Design the floor of an indoor driverless bin carrier, 62 kg loaded, 200 a year. In mm, x runs rearward, y sideways, z up from the ground. Underside z 15; side panels y ±248.5; rear cover x 308.5.

Over the floor, as (x, y):
- drive brackets, M6: (50/85/175/210, ±164), 300 N each side
- wheels 150 x 36: axle x 130, z 75, y ±191–227
- castors: (−314, ±140), sweep radius 66, swinging 6 sideways
- camera: view 68 x 102 at (−168, 0), M4 at (−168, ±62)
- lock strike, M4, adjustable: (262/280, 72)
- battery, 14 kg, slides in from the rear and rests on the floor: x −129 to 241, y ±40
- 4.2 holes: frames (−370/−260/−110/20/235/272, ±236), battery walls (−112/−25/62/150/232, ±55), board plates (−180/−85/10, ±118), bulkhead (−215, 0/±85/±200), switch panel (266, −175/−105)

On a front face at x −398.5, as (y, z): bumper M5 (0/±180, 42), castor rocker's pins M6 (0/±80, 120), range sensor M4 (±40, 86/144), nose M4 (±147/±214, 98), bumper cable's 10 mm sleeve (−55, 42), 12 mm gland (0, 140).

The boards need air.

One sheet can carry every neighbour, so their positions come from a single laser cut. I choose 1.5 mm steel DC01, powder coated: it is three times as stiff as aluminium of the same thickness, and the neighbours' flanges will stiffen it further.

The only fold is the front wall. It stands 112 mm above the ground at the sides and rises to 155 mm in the middle, where the range sensor's upper screws sit at 144.

Each wheel gets a notch 120 mm long, open to the side. At floor level the tyre is only 94 mm long, so 13 mm stays free at each end. The castor wells measure 140 mm along and 154 mm across; the extra width takes the sideways swing.

The strike's M4 screws pass through 5.5 mm holes, which gives the adjustment. Sixteen slots of 64 x 6 mm beside the board plates let air in.

The model, in CadQuery:

```python
"""Chassis tray."""

import math
import cadquery as cq

THIN = 1.5
BRACKET_T = 3
BEND_R = 2
RIVET_HOLE = 4.2
CLEAR = {3: 3.4, 4: 4.5, 5: 5.5, 6: 6.6, 8: 9}
PANEL_PLAY = 0.3
SKIRT_Z = 15
NOSE_SCREWS = [(y, 98) for y in (-214, -147, 147, 214)]
RANGER_H = 80
RANGER_Z = 115
RANGER_SCREWS = [(y, z) for y in (-40, 40) for z in (86, 144)]
RANGER_LEAD_Z = 140
GLAND_D = 12
WALL_X, WALL_Y = -398.5, 240
TRAY_TAIL_X, TRAY_Y = 305, 248
FRAME_RIVETS = [(x, 236) for x in (-370, -260, -110, 20, 235, 272)]
BULKHEAD_RIVETS = [(-215, y) for y in (-200, -85, 0, 85, 200)]
STRIKE_SCREWS = [(262, 72), (280, 72)]
WELL_RIVETS = [(x, 55) for x in (-112, -25, 62, 150, 232)]
VENT_L, VENT_W, VENTS = 64, 6, [(x, 180) for x in range(-194, -100, 12)]
PLATE_RIVET_Y = 118
PLATE_RIVET_X = (-180, -85, 10)
SERVICE_RIVETS = [(266, -175), (266, -105)]
CAMERA_X = -168
VIEW_L, VIEW_W = 68, 102  # the opening in the tray, which leaves the camera its field of 80 x 120 on the ground
SHROUD_SCREW_Y = 62
AXLE_X = 130
DRIVE_Y = 183
DRIVE_BOLTS = [(dx, 164) for dx in (-80, -45, 45, 80)]
CASTOR_X, CASTOR_Y, CASTOR_WELL_L, CASTOR_WELL_W = -314, 140, 140, 154  # the rocker swings the wheels 6 sideways
PIN_Z = 120
STOP_PIN_Y = 80
BUMPER_Z = 42
BUMPER_STUD_Y, BUMPER_LEAD_Y = (-180, 0, 180), -55

SIDES = (-1, 1)
BEND_OUT = BEND_R + THIN
BEND_X, BEND_Z = WALL_X + BEND_OUT, SKIRT_Z + BEND_OUT  # the axis of the bend


def both(pairs):
    """The pairs (x, y) on the left and on the right side."""
    return [(x, side * y) for side in SIDES for x, y in pairs]


def window(spots, length, width, r):
    """The cutter for windows with rounded corners in the floor."""
    return (
        cq.Workplane("XY", origin=(0, 0, SKIRT_Z))
        .pushPoints(spots)
        .rect(length, width)
        .extrude(THIN)
        .edges("|Z")
        .fillet(r)
    )


# floor
edge = [
    (BEND_X, TRAY_Y),
    (AXLE_X - 60, TRAY_Y),
    (AXLE_X - 60, DRIVE_Y + BRACKET_T + 1),
    (AXLE_X + 60, DRIVE_Y + BRACKET_T + 1),
    (AXLE_X + 60, TRAY_Y),
    (TRAY_TAIL_X, TRAY_Y),
]
rivets = (
    both(FRAME_RIVETS + WELL_RIVETS + [(x, PLATE_RIVET_Y) for x in PLATE_RIVET_X])
    + BULKHEAD_RIVETS
    + SERVICE_RIVETS
)
floor = (
    cq.Workplane("XY", origin=(0, 0, SKIRT_Z))
    .polyline(edge + [(x, -y) for x, y in reversed(edge)])
    .close()
    .extrude(THIN)
    .edges("|Z")
    .edges("not <X")
    .fillet(4)
    .pushPoints(rivets)
    .circle(RIVET_HOLE / 2)
    .cutBlind(THIN)
    .pushPoints(both([(AXLE_X + dx, y) for dx, y in DRIVE_BOLTS]))
    .circle(CLEAR[6] / 2)
    .cutBlind(THIN)
    .pushPoints(both([(CAMERA_X, SHROUD_SCREW_Y)]))
    .circle(CLEAR[4] / 2)
    .cutBlind(THIN)
    .pushPoints(STRIKE_SCREWS)  # oversize, to set the rear cover's closure
    .circle(CLEAR[5] / 2)
    .cutBlind(THIN)
    .cut(window(both([(CASTOR_X, CASTOR_Y)]), CASTOR_WELL_L, CASTOR_WELL_W, CASTOR_WELL_L / 2 - 0.5))
    .cut(window([(CAMERA_X, 0)], VIEW_L, VIEW_W, 3))
    .cut(window(both(VENTS), VENT_W, VENT_L, VENT_W / 2 - 0.5))  # air for the boards
)

# front wall
half = [
    (WALL_Y, BEND_Z),
    (WALL_Y, 112),
    (STOP_PIN_Y + 30, 112),
    (STOP_PIN_Y - 10, RANGER_Z + RANGER_H / 2),
]
front = (
    cq.Workplane("YZ", origin=(WALL_X, 0, 0))
    .polyline(half + [(-y, z) for y, z in reversed(half)])
    .close()
    .extrude(THIN)
    .edges("|X")
    .edges("not <Z")
    .fillet(8)
    .pushPoints(RANGER_SCREWS + NOSE_SCREWS)
    .circle(CLEAR[4] / 2)
    .cutBlind(THIN)
    .pushPoints([(y, BUMPER_Z) for y in BUMPER_STUD_Y])
    .circle(CLEAR[5] / 2)
    .cutBlind(THIN)
    # the leads of the ranger and the bumper
    .pushPoints([(0, RANGER_LEAD_Z), (BUMPER_LEAD_Y, BUMPER_Z)])
    .circle((GLAND_D + PANEL_PLAY) / 2)
    .cutBlind(THIN)
    # the rocker's pins
    .pushPoints([(y, PIN_Z) for y in (-STOP_PIN_Y, 0, STOP_PIN_Y)])
    .circle(CLEAR[6] / 2)
    .cutBlind(THIN)
)

# bend between the floor and the front wall
c45 = math.sqrt(0.5)
bend = (
    cq.Workplane("XZ", origin=(0, WALL_Y, 0))
    .moveTo(BEND_X, SKIRT_Z)
    .threePointArc((BEND_X - BEND_OUT * c45, BEND_Z - BEND_OUT * c45), (WALL_X, BEND_Z))
    .lineTo(WALL_X + THIN, BEND_Z)
    .threePointArc((BEND_X - BEND_R * c45, BEND_Z - BEND_R * c45), (BEND_X, SKIRT_Z + THIN))
    .close()
    .extrude(2 * WALL_Y)
)

result = floor.union(bend).union(front)
```
